Pairs of these lugs hold the hinge pins and cylinder pins of a tug's lifting platform. Everything is measured from the pin axis.

- Pin: 34.95 mm diameter. The platform's bush turns on it, and it stays still in the lug.
- Root: welded to the flat face of a 100 mm square tube with 16 mm corner radii. The face is 100 mm from the pin axis, and the tube is centred on it.
- Load on one lug: 40 kN along the line to the tube, push or pull, with 12 kN across it.
- A keeper plate stops the pin from turning. Its two M8 screws sit 24 mm towards the tube and 22 mm to either side.
- Four lugs must end up in line across a chassis too big for the shop's machines.
- 320 a year.

At the eye the pull is the critical case. A 42 mm radius round a 35 mm hole leaves 49 mm of width, and with 15 mm plate 40 kN gives 54 MPa. The pin presses the hole with about 80 MPa under the combined 42 kN.

Towards the tube the lug widens to 92 mm, because 12 kN across on a 100 mm arm bends the root. That adds about 60 MPa to 30 MPa of direct pull, well inside S355. The root is cut to follow the tube's rounded corners, so the weld runs on past the flat.

Laser cutting gives the outline and the starting holes. The eye is finished only after welding, by one bar through all four lugs, since weld shrinkage would spoil any earlier alignment. The keeper's holes are tapped M8 in every lug, so there is one piece for all eight places.

CAD program (build123d, mm):

```python
"""Pivot lug."""

from math import acos, atan2, cos, degrees, dist, radians, sin
from build123d import *

BAR, BAR_WALL, LUG_T, LUG_REACH, LUG_R = 100, 8, 15, 100, 42
PIN = 35
KEEPER_HOLES = [(24, -22), (24, 22)]


def polar(centre, radius, angle):
    return (centre[0] + radius * cos(radians(angle)), centre[1] + radius * sin(radians(angle)))


UP = (Align.CENTER, Align.CENTER, Align.MIN)


def oblong(w, l, radius=0):
    with BuildSketch() as sketch:
        RectangleRounded(w, l, radius) if radius else Rectangle(w, l)
    return sketch.sketch


def lever(*spots):
    """A sketch drawn taut, anticlockwise, round eyes (x, y, radius) and through corners (x, y)."""
    spots = [(*s, 0)[:3] for s in spots]
    flanks = []
    for a, b in zip(spots, spots[1:] + spots[:1]):
        out = degrees(atan2(b[1] - a[1], b[0] - a[0]) - acos((a[2] - b[2]) / dist(a[:2], b[:2])))
        flanks.append((polar(a, a[2], out), polar(b, b[2], out), out))
    with BuildSketch() as sketch:
        with BuildLine():
            for spot, (_, came, before), (start, end, after) in zip(spots, flanks[-1:] + flanks, flanks):
                if spot[2]:
                    ThreePointArc(came, polar(spot, spot[2], before + (after - before) % 360 / 2), start)
                Line(start, end)
        make_face()
    return sketch.sketch


def rod(d, start, end, points=((0, 0),), on=Location(), mode=Mode.ADD):
    """A round of diameter d from z = start to end at each point of a seat."""
    with Locations(*[on * Pos(x, y, min(start, end)) for x, y in points]):
        Cylinder(d / 2, abs(end - start), align=UP, mode=mode)


def bore(d, points=((0, 0),), start=-1, end=100, on=Location()):
    rod(d, start, end, points, on, Mode.SUBTRACT)


def block(w, l, start, end, points=((0, 0),), radius=0, on=Location(), mode=Mode.ADD):
    for x, y in points:
        extrude(on * Pos(x, y, min(start, end)) * oblong(w, l, radius), abs(end - start), mode=mode)


with BuildPart() as p:
    extrude(lever((0, 0, LUG_R), (LUG_REACH + 10, -LUG_R - 4), (LUG_REACH + 10, LUG_R + 4)), LUG_T)
    block(BAR, BAR, -1, LUG_T + 1, [(LUG_REACH + BAR / 2, 0)], 2 * BAR_WALL, mode=Mode.SUBTRACT)  # its root follows the crossbar's corners
    bore(PIN)
    bore(8, KEEPER_HOLES)

result = p.part
```
